Every gearbox needs a place for the buyer's own printed code, readable from its right side after assembly. The flat there is bounded in front by the cover's joint and behind by a swelling of the wall, 11.8 mm further back; from a height of 16 mm, where a foot's gusset ends, it is free up to 41.5 mm. The label must survive fingers, dust and an occasional damp cloth, lie flat and not add to the width noticeably. Plan for 300,000 a year, applied by hand.

Paper would soften under a damp cloth, so the label is PET film, 0.1 mm thick, with adhesive on its back. It comes blank, ready for the buyer's code.

The flat is 11.8 mm deep, so I make the label 10.2 mm wide. That leaves 1.6 mm in all for placing it by hand without bridging the joint or riding up the swelling, where an edge would lift. Its height of 11 mm is nearly the same, which suits a square code.

The outline is cut on a steel-rule die. Corners of 0.7 mm radius peel less easily than sharp ones.

The model, in build123d:

```python
"""Side label."""

from build123d import *

LABEL_T, LABEL_R = 0.1, 0.7
SIDE_LABEL = (10.2, 11)


def plate(length, width, thickness, radius):
    with BuildPart() as piece:
        with BuildSketch():
            RectangleRounded(length, width, radius)
        extrude(amount=thickness)
    return piece.part


result = plate(*SIDE_LABEL, LABEL_T, LABEL_R)
```
